The reel hangs between two arms; this is the right one. y is to the rear, z up, reel down.

- Pivot: a 30 mm cross bar at (-1050, 1065). A tie lug on the bar meets the arm 75 mm above that axis.
- Reel shaft at (-2000, 1100), in a bearing pad on the outer face; 44 mm free hole.
- Ram stud, 26 in diameter, at (-1380, 1060).
- Three roller bosses with M12 thread, set 89 mm from (-2060, 1100) at 180, 70 and -70 degrees.
- Chain tensioner's pillars, 20 in diameter, at (-1741, 1084) and (-1746, 1152).

The reel end weighs 750 N. On a side slope 100 N push it sideways, and it has only 18 mm to the header's side. A turning frame passes 58 mm inboard of the arm's outer face. 100 a year.

Weight is no problem. From ram stud to reel, 750 N x 0.62 m is 465 N m, and a 6 mm plate about 170 mm deep sees some 16 MPa. Side sway decides the shape.

A flat 6 mm plate of that depth has a second moment of only 3,100 mm⁴ sideways. Folding its top edge inward to a 45 mm flange raises that to about 129,000, some forty times. The flange runs from behind the pivot to the nose and leaves 13 mm to the turning frame. Over the pivot its underside lies 75 mm above the axis, where the lug ties it to the bar.

The nose is wide enough to surround the three roller positions. Their 13.5 mm holes take bolts that hold the bosses in place for welding. Stud and pillars pass through fitted holes and can be welded on both faces. A long window lightens the web between ram and tensioner.

It is S235, laser-cut with one fold.

The part in CadQuery (millimetres):

```python
"""Right reel arm."""

import math
import cadquery as cq

CLEAR = {6: 6.6, 8: 9, 12: 13.5}  # clearance holes, ISO 273 medium


def polar(r, degrees, centre=(0, 0)):
    return centre[0] + r * math.cos(math.radians(degrees)), centre[1] + r * math.sin(math.radians(degrees))


def strand(a, b):
    """The straight run of a band from wheel a to wheel b (u, v, r), anticlockwise: start, end and outward normal."""
    span = cq.Vector(b[0] - a[0], b[1] - a[1])
    angle = math.atan2(span.y, span.x) - math.acos((a[2] - b[2]) / span.Length)
    out = cq.Vector(math.cos(angle), math.sin(angle))
    return cq.Vector(*a[:2]) + out * a[2], cq.Vector(*b[:2]) + out * b[2], out


IDLER_ARM = 120
PILLAR_HOLE = 20.2
RIDER_R = 30
CHAIN_PITCH = 19.05
CHAIN_PLATE = 16


def pitch_radius(teeth):
    return CHAIN_PITCH / 2 / math.sin(math.pi / teeth)


RAM_LUG_H = 75
ARM_PIVOT = (-1050, 1065)
FOLLOWER = (32, 14, 12, 18)
REEL_RAM_EYE = (-1380, 1060)
REEL = (-2000, 1100)
ECCENTRICITY = 60
CONTROL = (REEL[0] - ECCENTRICITY, REEL[1])
CONTROL_BORE = 210
FOLLOWER_R = FOLLOWER[0] / 2
FOLLOWERS = [polar(CONTROL_BORE / 2 - FOLLOWER_R - 0.05, a, CONTROL) for a in (180, 70, -70)]
ARM_X, ARM_WEB, ARM_FLANGE = 1054, 6, 45
ARM_KNEE, ARM_TAIL = (-2085, 1225), 55  # where the flange ends in front, and how far behind the lug's middle
BEND_R = 1.25 * ARM_WEB  # inside radius that the brake gives the sheet
REEL_RIDER = (0.61, 98)

# The shoe on the reel chain's slack run, and the tensioner's bolts
start, end, out = strand((*ARM_PIVOT, pitch_radius(13)), (*REEL, pitch_radius(46)))
shoe = start + (end - start) * REEL_RIDER[0] + out * (RIDER_R + CHAIN_PLATE / 2 - REEL_RIDER[1])
tensioner = polar(IDLER_ARM, 184, (shoe.x, shoe.y))
tensioner_bolts = [polar(dy, 184 + 90, tensioner) for dy in (-34, 34)]

# Outline to the sharp corners
y, z = ARM_PIVOT
over, _, up = strand((*ARM_PIVOT, RAM_LUG_H + ARM_WEB), (*ARM_KNEE, 0))
tail = over + cq.Vector(up.y, -up.x) * ARM_TAIL
knee = cq.Vector(*ARM_KNEE)
heel = (y + 36, z - 18)
nose = [(-2175, 1130), (-2175, 1070), (-2085, 988), (-1960, 988)]
belly = [(-1860, 1050), (-1500, 985), (y - 60, z - 36), (y - 10, z - 38)]

# The flat web stops where the bend starts
bend = BEND_R + ARM_WEB


def set_back(corner, neighbour):
    """The corner moved along its edge to the start of the bend."""
    along = cq.Vector(*neighbour) - corner
    moved = corner - along * (bend / along.dot(up))
    return moved.x, moved.y


rear, front = set_back(tail, heel), set_back(knee, nose[0])

web = (
    cq.Workplane("YZ", origin=(-(ARM_X + ARM_WEB), 0, 0))
    .polyline([heel, rear, front, *nose, *belly])
    .close()
    .extrude(ARM_WEB)
    .moveTo(-1555, 1095)
    .slot2D(170, 40)
    .cutBlind(ARM_WEB)
    .pushPoints([ARM_PIVOT])
    .circle(30.2 / 2)
    .cutBlind(ARM_WEB)
    .pushPoints([REEL])
    .circle(44 / 2)
    .cutBlind(ARM_WEB)
    .pushPoints([REEL_RAM_EYE])
    .circle(26.2 / 2)
    .cutBlind(ARM_WEB)
    .pushPoints(tensioner_bolts)
    .circle(PILLAR_HOLE / 2)
    .cutBlind(ARM_WEB)
    .pushPoints(FOLLOWERS)  # bolts through these set the followers' bosses for welding
    .circle(CLEAR[12] / 2)
    .cutBlind(ARM_WEB)
)

# Bend and flange, drawn across the arm and extruded from front to rear
section = cq.Plane(
    origin=(-(ARM_X + ARM_WEB), *front),
    xDir=(0, up.x, up.y),
    normal=(0, up.y, -up.x),
)
c = math.sqrt(0.5)
flange = (
    cq.Workplane(section)
    .moveTo(0, 0)
    .threePointArc((bend * c, bend * (1 - c)), (bend, bend))
    .lineTo(bend, ARM_FLANGE)
    .lineTo(BEND_R, ARM_FLANGE)
    .lineTo(BEND_R, bend)
    .threePointArc((BEND_R * c, bend - BEND_R * c), (0, ARM_WEB))
    .close()
    .extrude(math.dist(front, rear))
)

result = web.union(flange)
```
